Design the visible metal face of a 1U server's front cover. It must stay within 482.6 x 43.65 mm when finished, be at least 40% open where perforated, and stiffen the cover: 50 N on the middle, over a 430 mm span, may bend it 1 mm.

Datum: x right from the middle, z up, y back from the face. A plastic frame, 478.8 x 41.1 mm, fills it from y = 0.9 to 24, its ends sloping back 15° from x = ±188. It has 8 mm wide barbs, 0.8 mm high, top and bottom at x = -220, -175, -105, -35, 35, 105, 175 and 210, with catch faces at y = 21. Under its middle the stub of its gate, 6 mm wide, stands up to 0.8 mm proud from y = 21 to 22.5.

A 12.2 mm lock head sits at x = 169.7, z = 7. A 7 x 15.6 mm button stands 46.2 mm along the left slope, moving from z = -5.3 to 0.7. A badge has 2.4 mm pegs at x = -157.6 and -121.2, z = ±4.2. The right end swings 20° against the server's ear at y = 29. A spring earths the skin: its 2 mm wide tip presses on bare metal inside the right slope, at x = 212.7, z = -17. 40,000 a year.

Steel gives the stiffness in little depth. I take 0.8 mm zinc-coated DC01 and fold flanges back to y = 24, so the skin becomes a channel. Unbroken over the whole span, its second moment of about 3,100 mm⁴, holes allowed for, would let 50 N bend it 0.13 mm.

A progressive die perforates, trims and forms it, and powder coating follows. The coat insulates, so a mask keeps a patch 8 mm wide and 6 mm high bare inside the right wing, round the earth spring's tip. Hexagons 4.8 mm across flats at 7 mm pitch leave 2.2 mm webs and 47% open area. The outer rows wrap round the long bends.

Each flange is slit 0.9 mm wide at the knees, where the wings bend, and the corners are notched. The frame carries the bending across the slits. Windows take the frame's barbs. The pair at x = -35 is 8.4 mm wide and places the frame; the rest are 9.6 mm, so the plastic can grow. A notch in the bottom flange, 10 mm wide and 5 mm deep, clears the gate's stub.

The button's window is 8.6 x 23 mm, which leaves 0.7 mm at both ends of its travel. The right end is bevelled at the rear for the swing.

The model, in FreeCAD:

```python
"""Grille skin."""

from math import cos, radians, sin, tan

import FreeCAD as App
import Part
from FreeCAD import Vector

WIDTH, HEIGHT, SHEET = 482, 43.2, 0.8
PITCH, HEX = 7, 4.8  # holes: pitch in a column, across flats
COLUMN = PITCH * cos(radians(30))
KNEE_COLUMN, LAST_COLUMN = 31, 34
KNEE, WING = KNEE_COLUMN * COLUMN, 15  # where the wings begin, and their slope
WING_LENGTH = (WIDTH / 2 - KNEE) / cos(radians(WING))
EDGE_R = 0.5
KNEE_R = 2
FIELD_Z = 19.45  # whole holes end a sheet's thickness short of the bends
SLIT, SLIT_Z = 0.9, 19.8  # parts the flanges at each knee
END_FLANGE, RELIEF, CORNER_R = 37, 2, 0.8  # the end flanges' height, the corner notches, and the radius of the free corners
REAR = 24  # rear edge of skin and frame
BEVEL_X, BEVEL_Y = 222, 18.5  # the right end is bevelled, so that the bezel swings 20 degrees on its hooks
SNAP_XS = (-220, -175, -105, -35, 35, 105, 175, 210)  # windows in both flanges snap over barbs of the frame; the outer ones hold the wings against a pull at their tips
SNAP_Y = 21
SNAP_W = 8
SNAP_L = 4
SNAP_PLAY = 0.3
SNAP_R = 0.4
DATUM_X, END_PLAY = -35, 0.8  # one pair of windows places the frame; from there it grows with heat inside the skin
GATE_NOTCH = (10, 5)
PEG_COLUMNS, PEG_Z = (-26, -20), 4.2  # each of four pegs takes the place of a hexagon
PEGS = [(column * COLUMN, up * PEG_Z) for column in PEG_COLUMNS for up in (-1, 1)]
PEG_HOLE = 2.8
FIT = 0.1
PLAY = 0.2
EAR_Y = 29
BUTTON_U = -46.2
WINDOW_Z, WINDOW_W, WINDOW_H, WINDOW_R = -2.3, 8.6, 23, 0.4
LOCK_COLUMN, LOCK_ROW = 28, 1
LOCK_X, LOCK_Z = LOCK_COLUMN * COLUMN, LOCK_ROW * PITCH
LOCK_HOLE = 13.2
LOCK_LAND = 16.2

X, Y, Z = Vector(1, 0, 0), Vector(0, 1, 0), Vector(0, 0, 1)


def prism(corners, along):
    """A polygon, extruded."""
    return Part.Face(Part.makePolygon(corners + [corners[0]])).extrude(along)


def block(x0, x1, y0, y1, z0, z1):
    """A box between two opposite corners, in any order."""
    return Part.makeBox(abs(x1 - x0), abs(y1 - y0), abs(z1 - z0), Vector(min(x0, x1), min(y0, y1), min(z0, z1)))


def rounded(box, radius, axis):
    """A box with its edges along an axis rounded."""
    return box.makeFillet(radius, [e for e in box.Edges if abs(e.tangentAt(e.FirstParameter).dot(axis)) > 0.99])


def wing(side, slope=WING):
    """The face of the left (-1) or right (1) wing, from its knee."""
    return App.Placement(Vector(side * KNEE, 0, 0), App.Rotation(Z, side * slope))


def plan(inset, rear):
    """The bezel seen from above, inset from the skin's outside."""
    x, knee = WIDTH / 2 - inset, KNEE - inset * tan(radians(WING / 2))
    y = inset + (x - knee) * tan(radians(WING))
    return [(-x, rear), (-x, y), (-knee, inset), (knee, inset), (x, y), (x, rear)]


def bevel():
    """What the right end lacks at its rear."""
    corners = [(BEVEL_X, REAR), (WIDTH / 2 - RELIEF, BEVEL_Y), (WIDTH, BEVEL_Y), (WIDTH, EAR_Y), (BEVEL_X, EAR_Y)]
    return prism([Vector(x, y, -HEIGHT) for x, y in corners], Vector(0, 0, 2 * HEIGHT))


def snap_window(x):
    """A cutter for the windows at x in both flanges."""
    play = PLAY if x == DATUM_X else END_PLAY
    half = SNAP_W / 2 + play
    box = block(x - half, x + half, SNAP_Y - SNAP_L - SNAP_PLAY, SNAP_Y + SNAP_PLAY, -HEIGHT, HEIGHT)
    return rounded(box, SNAP_R, Z)


def cells():
    """Column and row of each hexagon; rows 3 and -3 wrap round the edges."""
    every = [(c, r / 2) for c in range(-LAST_COLUMN, LAST_COLUMN + 1) for r in range(-6, 7) if (c + r) % 2]
    return [(c, r) for c, r in every if not (c in PEG_COLUMNS and abs(r) == 0.5) and (abs(c), abs(r)) != (KNEE_COLUMN, 3)
            and abs(c - LOCK_COLUMN) + abs(r - LOCK_ROW) > 1]


def column_plane(column):
    """The skin's face at the middle of a column of holes."""
    side, beyond = (1 if column > 0 else -1), abs(column) - KNEE_COLUMN
    if beyond < 0:
        return App.Placement(Vector(column * COLUMN, 0, 0), App.Rotation())
    return wing(side, WING if beyond else WING / 2) * App.Placement(Vector(side * beyond * COLUMN, 0, 0), App.Rotation())


def cell_place(column, row):
    """The middle of a hexagon on the skin's face."""
    return column_plane(column) * App.Placement(Vector(0, 0, row * PITCH), App.Rotation())


def placed(cutter, places):
    """Copies of a cutter at the given places."""
    copies = []
    for place in places:
        copy = cutter.copy()
        copy.Placement = place * cutter.Placement
        copies.append(copy)
    return Part.makeCompound(copies)


def skin_form(inset):
    """The solid inside the skin's outer (0) or inner (SHEET) face."""
    half = HEIGHT / 2 - inset

    def knee(edge):
        box = edge.BoundBox
        return box.ZLength > 1 and box.YMax < inset + FIT

    def front(edge):
        box = edge.BoundBox
        return box.YMax < REAR - 1 and (box.ZLength < 1 or abs(edge.CenterOfMass.x) > WIDTH / 2 - 1)

    form = prism([Vector(x, y, -half) for x, y in plan(inset, REAR)], Vector(0, 0, 2 * half))
    form = form.makeFillet(KNEE_R + SHEET - inset, [e for e in form.Edges if knee(e)])
    return form.makeFillet(EDGE_R + SHEET - inset, [e for e in form.Edges if front(e)])


def free_corner(edge):
    """Whether an edge crosses the sheet at a free corner of the ends."""
    if abs(edge.Length - SHEET) > 0.01:
        return False
    centre, box = edge.CenterOfMass, edge.BoundBox
    if abs(centre.x) < WIDTH / 2 - SHEET / 2 - FIT:
        return False
    on_end_flange = centre.y > BEVEL_Y - FIT and abs(centre.z) < END_FLANGE / 2 + FIT
    return box.ZLength > SHEET / 2 or (box.XLength > SHEET / 2 and on_end_flange)


top, inner = HEIGHT / 2, HEIGHT / 2 - SHEET
hex_r = HEX / cos(radians(30)) / 2
hole = prism(
    [Vector(hex_r * cos(radians(a)), -2 * SHEET, hex_r * sin(radians(a))) for a in range(0, 360, 60)],
    Vector(0, 4 * SHEET, 0),
)
mitre = prism(
    [Vector(-HEX, PITCH, top - PITCH), Vector(-HEX, -PITCH, top + PITCH), Vector(-HEX, -PITCH, top - PITCH)],
    Vector(2 * HEX, 0, 0),
)
# a hexagon that lies half in the face and half in the flange
half_hole = hole.translated(Vector(0, 0, 3 * PITCH)).common(mitre)
edge_hole = half_hole.fuse(half_hole.mirror(Vector(0, 0, top), Vector(0, 1, 1)))
outer_hole = hole.translated(Vector(0, 0, 2.5 * PITCH)).cut(block(-HEX, HEX, -HEX, HEX, FIELD_Z, FIELD_Z + 2 * HEX))
by_lock = [(LOCK_COLUMN + c, LOCK_ROW + r) for c in (-1, 1) for r in (-1, 1)]
# they leave a land round the lock
holes_by_lock = placed(hole, [cell_place(c, r) for c, r in by_lock]).cut(
    Part.makeCylinder(LOCK_LAND / 2, 6 * SHEET, Vector(LOCK_X, -3 * SHEET, LOCK_Z), Y)
)

skin = skin_form(0).cut(skin_form(SHEET)).cut(bevel())
end_y = plan(0, REAR)[1][1] + 1
for side in (-1, 1):
    for up in (-1, 1):
        slit = placed(  # slit at the knee
            block(-SLIT / 2, SLIT / 2, -1, 2 * REAR - 1, up * SLIT_Z, up * HEIGHT),
            [wing(side, WING / 2)],
        )
        notch = placed(  # corner notch
            block(side * (WING_LENGTH - RELIEF), side * WIDTH, 0, RELIEF, up * END_FLANGE / 2, up * HEIGHT),
            [wing(side)],
        )
        end = block(side * (WIDTH / 2 - RELIEF), side * WIDTH, end_y, REAR, up * END_FLANGE / 2, up * inner)
        skin = skin.cut(slit).cut(notch).cut(end)
skin = skin.removeSplitter()
skin = skin.makeFillet(CORNER_R, [e for e in skin.Edges if free_corner(e)])

for x in SNAP_XS:
    skin = skin.cut(snap_window(x))
gate = block(-GATE_NOTCH[0] / 2, GATE_NOTCH[0] / 2, REAR - GATE_NOTCH[1], REAR + GATE_NOTCH[1], -HEIGHT, 0)
skin = skin.cut(rounded(gate, CORNER_R, Z))

# the button's window
window = rounded(
    block(-WINDOW_W / 2, WINDOW_W / 2, -2 * SHEET, 2 * SHEET, -WINDOW_H / 2, WINDOW_H / 2), WINDOW_R, Y
)
skin = skin.cut(placed(window, [wing(-1) * App.Placement(Vector(BUTTON_U, 0, WINDOW_Z), App.Rotation())]))
skin = skin.cut(Part.makeCylinder(LOCK_HOLE / 2, 4 * SHEET, Vector(LOCK_X, -2 * SHEET, LOCK_Z), Y))
for x, z in PEGS:
    skin = skin.cut(Part.makeCylinder(PEG_HOLE / 2, 4 * SHEET, Vector(x, -2 * SHEET, z), Y))

skin = skin.cut(holes_by_lock)
for row, cutter in ((3, edge_hole), (2.5, outer_hole)):
    places = [column_plane(c) * App.Placement(Vector(), App.Rotation(Y, 0 if r > 0 else 180)) for c, r in cells() if abs(r) == row]
    skin = skin.cut(placed(cutter, places))
places = [cell_place(c, r) for c, r in cells() if abs(r) <= 2 and (c, r) not in by_lock]
skin = skin.cut(placed(hole, places))

result = skin
Part.show(result)
```
